Rubber-tracked mower: one wheel design serves as road wheel and as idler. Sizes are from the wheel's middle plane and its axis.
- Track: running face 60 mm from the axis. Two rows of guide horns leave 32.6 mm between them at the running face, and a row of 14 mm wide pockets runs down the middle.
- Two sealed bearings, 17 × 40 × 12, with outer faces 23 mm either side; the outer rings turn with the wheel.
- A tube between the bearings has a 33.4 mm collar.
- Outside each bearing, a fixed spacer 39.4 mm across must be held near the axis by the wheel during fitting.
- Support legs stand 32 mm either side. A shelf 32 mm above the axis has a slot 36 mm wide for the rim.
- Loads: 3,040 N radial at an idler, 800 N sideways at the rim.
- Mud, water, stones.
- 2,400 a year.

At 2,400 a year a sand casting pays for its pattern, and iron stands up to grit on the tread. Tread, hub faces, bearing seats and the throat between them are turned; as cast, the throat could not keep the collar's 0.3 mm a side.

The tread is 120 mm across and 30 mm wide, which leaves 1.3 mm to the horns on each side. With 1 mm chamfers it rolls on 7 mm of rubber either side of the pockets.

The hub has to pass under the shelf, so it is 54 mm across and clears it by 5 mm. It is 58 mm long, 3 mm short of each leg. The 39.98 mm seats grip the outer rings and run on 6 mm past them, and that mouth holds the spacers. A 34 mm throat leaves a shoulder for each bearing and room for the collar.

Bearing centres are 34 mm apart, so the side load adds 800 × 60 / 34 = 1,400 N to the 1,520 N of radial load on one bearing.

An 8 mm web with five 14 mm holes joins hub and rim, with 2 degrees of draft.

The model, in OpenSCAD:

```openscad
/* Wheel. */

$fn = 180;
eps = 0.01;

WHEEL_R = 60;
WHEEL_W = 30;
WHEEL_HUB_D = 54;
WHEEL_HUB_L = 58;
WHEEL_EDGE = 1;
WHEEL_HOLES = 5;
WHEEL_HOLE_D = 14;
WHEEL_HOLE_R = 40;
BEARING = [17, 40, 12];
SEAT_D = 39.98;  // 6203-2RS in an N7 seat
RECESS = 6;
HUB_THROAT = 34;
BEARING_FACE = WHEEL_HUB_L / 2 - RECESS;
TUBE_L = 2 * (BEARING_FACE - BEARING[2]);
DRAFT = 2;

lean = tan(DRAFT);
web = 4;
web_fillet = 3;
seat_chamfer = 0.8;
seat = SEAT_D / 2;
rim = WHEEL_W / 2;
hub = WHEEL_HUB_L / 2;
shoulder = HUB_THROAT / 2;

// A polygon through the (radius, z) points of its upper half and their mirror image.
module symmetric(half) {
    polygon(concat(half, [for (i = [len(half) - 1 : -1 : 0]) [half[i].x, -half[i].y]]));
}

// The section of the cast wheel, filleted where the web meets the hub and the rim.
module wheel_blank() {
    offset(r = -web_fillet) offset(delta = web_fillet)
        symmetric([
            [0, hub],
            [WHEEL_HUB_D / 2 - (hub - web) * lean, hub],
            [WHEEL_HUB_D / 2, web],
            [WHEEL_R - 8, web],
            [WHEEL_R - 8 + (rim - web) * lean, rim],
            [WHEEL_R - WHEEL_EDGE, rim],
            [WHEEL_R, rim - WHEEL_EDGE]
        ]);
}

// The throat and the two chamfered bearing seats.
module bore() {
    symmetric([
        [-1, hub + eps],
        [seat + seat_chamfer + eps, hub + eps],
        [seat, hub - seat_chamfer],
        [seat, TUBE_L / 2],
        [shoulder, TUBE_L / 2]
    ]);
}

module wheel() {
    difference() {
        rotate_extrude()
            difference() {
                wheel_blank();
                bore();
            }
        for (i = [0 : WHEEL_HOLES - 1])
            rotate([0, 0, i * 360 / WHEEL_HOLES])
                translate([WHEEL_HOLE_R, 0, 0])
                    cylinder(d = WHEEL_HOLE_D, h = WHEEL_W, center = true);
    }
}

wheel();
```
